Front half of a toy robot's left leg, from hip to boot. It closes against a back half and traps the hip axle and a tray with wheels. Datum: the floor under the hip axis, in the robot's middle; x outward, z up. The seam is the plane through the hip axis.

- Hip axle: z = 88, 14 mm diameter, ending at x = 47.4. A 19 mm flange at x = 15.6 to 17.8 must hold the leg on. An O-ring at x = 44.4, 15.2 mm over the ring, needs 0.45 mm of squeeze a side.
- Pelvis: flat side at x = 12.3; torso underside 24.3 above the axle.
- Wheel tray: centred at x = 41.7, 19.2 wide at the seam, narrowing 3 degrees toward the toe, reaching 41 in front of the seam. The toe wheel's axle, 3 x 16 mm, is 30 in front of the seam at z = 10 and is pushed up by the floor.
- Screws, 2.9 mm, from behind at (x, z) = (29.6, 100.5), (41.7, 37), (55.5, 58). The back half's tubes for them end 6, 13 and 0 in front of the seam, in that order.
- Back half's tongue: 1.2 wide, 1.5 high, 1.4 inside the outer face; it is left out at the hip bearings, the sole and the thigh's screw.
- 70 N sideways at z = 11.
- 60,000 a year.

The pull of 70 N on a 77 mm lever puts 5.4 N m into the hip. I spread it over two bearings about 26 mm apart: the ball's inner wall and a rib at x = 39.3 to 41. Each then sees about 205 N, shared with the back half because the force lies along the seam. The inner wall sits between pelvis and axle flange, so the leg cannot slide off.

A second rib, x = 43.2 to 45.6, closes on the O-ring with a 14.3 mm bore and gives the brake.

The ball has a 22.5 mm radius, which turns clear under the torso, and a flat 0.2 mm off the pelvis.

In the boot, two ribs stand just above the wheel's axle and take the floor's push. The sole's opening narrows with the tray, so the mould shuts off on leaning faces.

Injection-moulded ABS, 2.7 mm thick, draws straight forward. Bosses inside take the three screws. The sunk thigh, buckle, strap and toe studs are styling, drawn in the same direction.

CAD program (CadQuery, mm):

```python
"""Left leg front."""

import math
import cadquery as cq

FRONT, BACK = -1, 1
WALL = 2.7
DRAFT = 1.5
LIP_W, LIP_H, LIP_PLAY = 1.2, 1.5, 0.1
HIP_FIT = 0.15
CONE = 0.07  # slope of turned faces that lie along the draw
SHUT_OFF = 0.055  # slope of a face in whose window the mould's halves meet
HIP_Z = 88
PELVIS_X = 12.3
BALL_X, BALL_R, BALL_CAP_R, BALL_BLEND = 29.6, 22.5, 13, 1.5
THIGH_ROWS = [(43.6, 14.4, 63.3, 30, 25.5), (54, 14.2, 62.2, 29.6, 26.3), (64, 14, 58.6, 27.3, 25.5), (73, 14, 53.2, 23, 22.5), (81, 15, 46.5, 16.3, 16)]
SUNK_ROWS, SUNK_FULL = [(43.6, 16.4, 61.3, 28), (54, 16.3, 60.1, 27.6), (64, 16.5, 56.4, 25.1), (73, 16.8, 51, 20.4), (81, 17.6, 44.3, 14)], 2.6  # the thigh's sunk front
THIGH_FULL, SHIN_FULL = {FRONT: 3.2, BACK: 2.45}, {FRONT: 3.1, BACK: 2.45}  # 2 is an ellipse, more is squarer
KNEE_X, KNEE_Y, KNEE_R = 37.8, -3, 26  # the sunk front's edge lies round this upright axis
KNEE_EDGE = [(0, 50.4), (7, 50.5), (13, 51.2), (18, 53.2), (23, 55.6), (30, 56), (41, 54.8), (53, 53.9), (64, 54.6), (72, 58), (76, 64), (77.5, 73), (77.5, 86)]  # degrees from the front, and z
KNEE_SLOPE, KNEE_ROUND = 15, 1.8  # the step falls outward, and its edge is rounded
BUCKLE_OUTLINE, BUCKLE_Z, BUCKLE_Y = [(4.6, 51.2, 3), (7.6, 62.3, 3)], 57, -29.2
SHIN_ROWS = [(7, 18.5, 64.5, 29.5, 20), (30, 18.3, 63.3, 28.6, 22), (49, 17.5, 61.3, 27.4, 22.5)]
FOOT_X, FOOT_Z, ANKLE_BLEND = 41.7, 11, 1.5
FOOT_OUTLINE = [(0, -17), (13, -14.5), (23, -7), (28, 2.5), (28.8, 11), (27.6, 19.5), (23, 29), (13, 36), (0, 38.3)]
FOOT_DEPTH, FOOT_FULL = {FRONT: 46, BACK: 22.3}, (2.2, 2.2)
STRAP_AXIS, STRAP_SECTION = (-16, 3.5), [(0, -12), (27, -11), (32.4, -9, 1.3), (34.1, 0, 24), (32.4, 9, 1.3), (27, 11), (0, 12)]
SOLE_Z = 1.5  # the wheels stand so far proud; a boot pitches 5 degrees before toe or heel catches it
SOLE_ROWS, SOLE_FULL = [(-2, 10.7, 72.7, 50, 24.2), (22, 12.5, 70.9, 48.8, 23.2)], 2.25
SOLE_OUTLINE = [(36, SOLE_Z), (36, 10.3), (22.3, 10.3, 1.5), (19, 17.6, 2.5)]
STUD_Z, STUD_R, STUD_PITCH, STUD_PROUD = 9.5, 4.4, 10.9, 1.7
SHELL_SCREW = (2.9, 9.5, 5.5, 2.35)
LEG_SCREWS = [(BALL_X, HIP_Z + 12.5, -6), (FOOT_X, 37, -13)]
THIGH_SCREW = (55.5, 58, 0)
THIGH_PILOT_Y = -8.5
HIP_R = 7
HIP_END_X = 47.4
HIP_FLANGES = {"pelvis": (8.2, 7.6, 9.6), "ball": (9.5, 15.6, 17.8)}  # radius, from x, to x
HIP_RIBS = {"bearing": (39.3, 41), "brake": (43.2, 45.6)}  # in each ball
WHEEL_R = 10
WHEEL_Y = (-30, 6)
AXLE_D = 3
AXLE_L = 16
CARRIER_X = (5.8, 9.6)
CARRIER_Y = (-41, 16.6)


def both_ways(side):
    """The whole of a symmetric outline."""
    return [*side, *((-u, *rest) for u, *rest in reversed(side) if u)]


def outline(corners, plane, inset=0.0):
    """A wire with rounded corners, looking along the plane's normal."""
    if sum(a[0] * b[1] - b[0] * a[1] for a, b in zip(corners, corners[1:] + corners[:1])) < 0:
        corners = corners[::-1]
    spots, bends = [cq.Vector(c[0], c[1], 0) for c in corners], []
    for k, (spot, corner) in enumerate(zip(spots, corners)):
        a, b = (spot - spots[k - 1]).normalized(), (spots[(k + 1) % len(spots)] - spot).normalized()
        turn = math.atan2(a.cross(b).z, a.dot(b))
        inward = cq.Vector(-a.y - b.y, a.x + b.x, 0).normalized()
        spot = spot + inward * (inset / math.cos(turn / 2))
        r = max(corner[2] - math.copysign(1, turn) * inset, 0.5) if len(corner) > 2 else 0
        cut = r * abs(math.tan(turn / 2))
        bends.append((spot - a * cut, spot + inward * math.copysign(r / math.cos(turn / 2) - r, turn), spot + b * cut, r))
    path = cq.Workplane(plane).moveTo(bends[-1][2].x, bends[-1][2].y)
    for start, middle, end, r in bends:
        path = path.lineTo(start.x, start.y)
        if r:
            path = path.threePointArc((middle.x, middle.y), (end.x, end.y))
    return path.wire()


def prism(corners, start, end, draft, inset=0.0):
    """An outline in x and z that narrows from start to end."""
    near = outline(corners, cq.Plane.named("XZ", (0, start, 0)), inset)
    far = outline(corners, cq.Plane.named("XZ", (0, end, 0)), inset + abs(end - start) * math.tan(math.radians(draft)))
    return cq.Workplane(obj=cq.Solid.makeLoft([near.val(), far.val()], True))


def rib(corners, root, tip):
    """A rib that has its outline at the tip and thickens toward the root."""
    return prism(corners, root, tip, 0.6, -abs(root - tip) * math.tan(math.radians(0.6)))


def rectangle(u0, u1, v0, v1):
    return [(u0, v0), (u1, v0), (u1, v1), (u0, v1)]


def block(x0, x1, y0, y1, z0, z1):
    return cq.Workplane("XY", origin=(x0, y0, z0)).box(x1 - x0, y1 - y0, z1 - z0, centered=False)


def above(origin, normal):
    """All that lies on the side of a plane to which its normal points."""
    return cq.Workplane(cq.Plane(origin, (1, 0, 0), normal)).box(400, 400, 100, centered=(True, True, False))


def turned(profile, axis, at, seam=(0, 1, 0)):
    """A body of revolution from corners (radius, place along the axis)."""
    if axis == "x":
        along, across = cq.Vector(1, 0, 0), cq.Vector(*seam)
    else:
        along, across = cq.Vector(0, 1, 0), cq.Vector(0, 0, 1)
    return outline(profile, cq.Plane(at, across, across.cross(along))).revolve(360, (0, 0, 0), (0, 1, 0))


def half(shape, side):
    """What lies on one side of the parting."""
    return shape.cut(above((0, 0, 0), (0, -side, 0)))


def quarter(a, b, full, steps, last=0.0):
    """Points (u, v) at even steps on a full oval from (a, 0) to u = last x a, with draft, after one point beyond the parting."""
    lean = math.tan(math.radians(DRAFT))
    top = math.acos(last ** (full[0] / 2))
    fine = []
    for k in range(601):
        t = top * (1 - math.cos(math.pi * k / 600)) / 2
        u, v = abs(math.cos(t)) ** (2 / full[0]), math.sin(t) ** (2 / full[1])
        fine.append((u * (a - lean * b * v), b * v))
    run = [0.0]
    for p, q in zip(fine, fine[1:]):
        run.append(run[-1] + math.dist(p, q))
    step = run[-1] / steps
    points = [fine[0]]
    for k in range(1, steps):
        i = max(j for j, length in enumerate(run) if length <= k * step)
        share = (k * step - run[i]) / (run[i + 1] - run[i])
        (u0, v0), (u1, v1) = fine[i], fine[i + 1]
        points.append((u0 + (u1 - u0) * share, v0 + (v1 - v0) * share))
    points.append(fine[-1])
    return [(points[1][0] + 2 * lean * step, -points[1][1]), *points]


def foot_body(side, wall=0.0):
    """Half a cushion: its outline at the parting shrinks toward the centre as it rises to depth."""
    curve = cq.Edge.makeSpline([cq.Vector(u, v - FOOT_Z, 0) for u, v in FOOT_OUTLINE], tangents=[cq.Vector(1, 0, 0), cq.Vector(-1, 0, 0)])
    rim = []
    for k in range(21):
        spot, way = curve.positionAt(k / 20), curve.tangentAt(k / 20)
        rim.append((spot.x - way.y * wall, spot.y + way.x * wall))
    rim += [(-x, z) for x, z in rim[-2:0:-1]]
    reach = min(math.hypot(x, z) for x, z in rim)
    rings = []
    for u, v in quarter(reach, FOOT_DEPTH[side] - wall, FOOT_FULL, 11, 0.12):
        spots = [cq.Vector(FOOT_X + x * u / reach, side * v, FOOT_Z + z * u / reach) for x, z in rim]
        rings.append(cq.Wire.assembleEdges([cq.Edge.makeSpline(spots, periodic=True, parameters=list(range(41)))]))
    return half(cq.Workplane(obj=cq.Solid.makeLoft(rings)), side)


def trunk(rows, full, side, wall=0.0):
    """Half a limb through rows (z, x0, x1, depth in front, depth behind)."""
    rings = []
    for z, x0, x1, *depths in rows:
        flank = quarter((x1 - x0) / 2 - wall, depths[side == BACK] - wall, (full, full), 8)
        spots = [cq.Vector((x0 + x1) / 2 + u, side * v, z) for u, v in [*flank, *((-u, v) for u, v in flank[-2::-1])]]
        rings.append(cq.Wire.assembleEdges([cq.Edge.makeSpline(spots, parameters=list(range(len(spots)))), cq.Edge.makeLine(spots[-1], spots[0])]))
    return half(cq.Workplane(obj=cq.Solid.makeLoft(rings)), side)


def border(shape, *bodies):
    """The edges of shape that lie in the skin of each of the bodies, clear of the parting."""
    skins = [cq.Compound.makeCompound(body.faces("not %PLANE").vals()) for body in bodies]

    def in_skins(edge):
        middle = edge.positionAt(0.5)
        spot = cq.Vertex.makeVertex(middle.x, middle.y, middle.z)
        return abs(middle.y) > 0.1 and all(spot.distance(skin) < 0.01 for skin in skins)

    return shape.edges().filter(in_skins)


def blended(body, other, r):
    """Two half bodies as one, with a fillet where they meet."""
    return border(body.union(other), body, other).fillet(r)


def thigh_scoop(wall=0.0):
    """All that lies within the sunk front's edge, which dips under the buckle and sweeps up into a stripe on each side."""
    edge = [(math.radians(angle), z - wall) for angle, z in [*((-angle, z) for angle, z in KNEE_EDGE[:0:-1]), *KNEE_EDGE]]
    rings = []
    for depth in (1, 32):
        spots = [cq.Vector(KNEE_X + depth * math.tan(a), KNEE_Y + wall - depth, z - (depth / math.cos(a) - KNEE_R) * math.tan(math.radians(KNEE_SLOPE))) for a, z in edge]
        corners = [spots[-1], *(cq.Vector(p.x, p.y, 2 * HIP_Z) for p in (spots[-1], spots[0])), spots[0]]
        rings.append(cq.Wire.assembleEdges([cq.Edge.makeSpline(spots, parameters=list(range(len(spots)))), *(cq.Edge.makeLine(p, q) for p, q in zip(corners, corners[1:]))]))
    return cq.Workplane(obj=cq.Solid.makeLoft(rings, True))


def thigh_body(side, wall=0.0):
    """The knee band, with stripes up both sides of a sunk front."""
    limb = trunk(THIGH_ROWS, THIGH_FULL[side], side, wall)
    thigh = limb.intersect(above((0, 0, THIGH_ROWS[0][0] + 0.1 + wall), (0, -side * 0.06, 1)))
    if not wall:
        thigh = thigh.faces("<Z").edges("not %LINE").fillet(1.5)
    if side == FRONT:
        thigh = thigh.cut(thigh_scoop(wall).cut(trunk(SUNK_ROWS, SUNK_FULL, side, wall)))
        if not wall:
            thigh = border(thigh, limb).filter(lambda e: 48 < e.positionAt(0.5).z < THIGH_ROWS[-1][0] - 0.1).fillet(KNEE_ROUND)
    return thigh


def leg_bodies(side, wall=0.0):
    """Hip ball, thigh, shin, foot and sole; with a wall, the rooms inside them."""
    r, flat = BALL_R - wall, PELVIS_X + 0.2 + wall
    hip, seam = (0, 0, HIP_Z), (0, -side, 0)
    ball = (
        cq.Workplane(cq.Plane((BALL_X, 0, HIP_Z), seam, (1, 0, 0)))
        .sphere(r)
        .intersect(turned([(0, flat), (30, flat + 1), (30, 60), (0, 60)], "x", hip, seam))
        .union(turned([(0, 40), (BALL_CAP_R + 0.8 - wall, 40), (BALL_CAP_R - wall, BALL_X + r - 2.4, 1.5), (0, BALL_X + r + 0.3)], "x", hip, seam))
    )
    tread = trunk(SOLE_ROWS, SOLE_FULL, side, wall)
    edge = both_ways(SOLE_OUTLINE if side == FRONT else SOLE_OUTLINE[:2])
    sole = tread.intersect(prism([(FOOT_X + u, *rest) for u, *rest in edge], -side * 0.5, side * 54, 0.6, wall))
    if not wall:
        sole = border(sole, tread).fillet(1)
    foot = foot_body(side, wall).cut(block(0, 90, -60, 60, -30, 6))
    return [half(ball, side), thigh_body(side, wall), trunk(SHIN_ROWS, SHIN_FULL[side], side, wall), foot, sole]


def buckle(wall=0.0):
    """A boss with a flat, leaning top."""
    tilt = math.radians(6)
    normal = cq.Vector(0, -math.cos(tilt), math.sin(tilt))
    body = prism([(KNEE_X + u, *rest) for u, *rest in both_ways(BUCKLE_OUTLINE)], -20, -33, 4, wall - 0.4)
    body = body.cut(above(cq.Vector(0, BUCKLE_Y, BUCKLE_Z) - normal * wall, normal))
    return body if wall else body.faces("<Y").edges().fillet(1.3)


def skin_y(skin, x, z):
    """Where a line along y leaves a front's skin."""
    line = cq.Edge.makeLine(cq.Vector(x, -1, z), cq.Vector(x, -60, z))
    return min(v.Y for v in line.intersect(skin.val()).Vertices())


def boot_relief():
    """The strap over the instep and three studs on the toe cap."""
    strap = turned(STRAP_SECTION, "x", (FOOT_X, *STRAP_AXIS)).intersect(block(0, 90, -60, -22, 14, 60))
    toe = trunk(SOLE_ROWS, SOLE_FULL, FRONT)
    studs = []
    for k in (-1, 0, 1):
        x = FOOT_X + k * STUD_PITCH
        spot = cq.Vector(x, skin_y(toe, x, STUD_Z), STUD_Z)
        normal = toe.faces("<Y").val().normalAt(spot).normalized()
        studs.append(cq.Workplane(cq.Plane(spot - normal * (STUD_R - STUD_PROUD), (0, 1, 0), (0, 0, 1))).sphere(STUD_R))
    return [strap, *studs]


def boss(x, z, top):
    """A boss that rises from a front."""
    r = SHELL_SCREW[0] * 1.08
    return turned([(0, top), (r, top), (r + abs(-60 - top) * math.tan(math.radians(0.7)), -60), (0, -60)], "y", (x, 0, z))


def pilot(x, z, top, floor):
    """A pilot hole with its lead-in."""
    r, way = SHELL_SCREW[3] / 2, math.copysign(1, floor - top)
    return turned([(0, top - way), (r + 0.3, top - way), (r + 0.3, top), (r, top + way * 0.4), (r - 0.0105 * abs(floor - top), floor), (0, floor)], "y", (x, 0, z))


LEG_LIP_GAPS = [(0, 20, HIP_Z - 11, HIP_Z + 11), (37.5, 60, HIP_Z - 17, HIP_Z + 25), (0, 80, -5, 12),
                (THIGH_SCREW[0] - 6, 70, THIGH_SCREW[1] - 5.5, THIGH_SCREW[1] + 7)]


def lip():
    """The front's rebate for the back's tongue; gaps are left at the bearings."""
    strip = cq.Workplane("XZ")
    for body in leg_bodies(BACK, WALL - LIP_W - 0.1 - LIP_PLAY):
        strip = strip.union(cq.Workplane("XZ").add(body.faces("<Y")).extrude(LIP_H + LIP_PLAY))
    play = 2 * LIP_PLAY
    for x0, x1, z0, z1 in LEG_LIP_GAPS:
        strip = strip.cut(block(x0 + play, x1 - play, -5, 5, z0 + play, z1 - play))
    return strip


def leg_skin():
    ball, thigh, shin, foot, sole = leg_bodies(FRONT)
    skin = ball.union(thigh)
    crease = max(border(skin, ball, thigh).vals(), key=lambda e: e.Length())
    skin = skin.newObject([crease]).fillet(BALL_BLEND)
    for body in [blended(shin, foot, ANKLE_BLEND), sole, buckle(), *boot_relief()]:
        skin = skin.union(body)
    return skin


def leg_room(skin):
    """The hollow of the front, with its seats, ribs and bosses."""
    bore, (flange, face, back) = HIP_R + HIP_FIT, HIP_FLANGES["ball"]
    bed = [(0, 10), (bore, 10), (bore, face - 0.15 - CONE * (flange - bore)), (flange + 0.4, face - 0.12), (flange + 0.4, back + 1), (bore, back + 1), (bore, HIP_END_X - 1), (0, HIP_END_X - 1)]
    room, *others = leg_bodies(FRONT, WALL)
    for body in [*others, buckle(WALL)]:
        room = room.union(body)
    for x in HIP_RIBS.values():
        room = room.cut(rib(rectangle(*x, HIP_Z - 15, HIP_Z + 25), -30, 0))
    room = room.union(half(turned(bed, "x", (0, 0, HIP_Z)), FRONT))  # for the hip axle
    room = room.union(prism(rectangle(FOOT_X - CARRIER_X[1] - 0.1, FOOT_X + CARRIER_X[1] + 0.1, -8, 9), 0, CARRIER_Y[0] - 0.2, math.degrees(math.atan(SHUT_OFF))))  # the sole's opening for the wheel carrier
    for x in (FOOT_X - AXLE_L / 2 + 0.8, FOOT_X + AXLE_L / 2 - 0.8):  # ribs that bear on the axle
        room = room.cut(rib(rectangle(x - 0.8, x + 0.8, WHEEL_R + AXLE_D / 2 + 0.08, 23), -52, WHEEL_Y[0] + 5))
    room = room.union(lip())
    room = room.cut(boss(*THIGH_SCREW)).union(pilot(*THIGH_SCREW, THIGH_PILOT_Y))
    for x, z, y in LEG_SCREWS:
        room = room.cut(boss(x, z, y)).union(pilot(x, z, y, skin_y(skin, x, z) + WALL))
    return room


leg = leg_skin()
result = leg.cut(leg_room(leg))
```
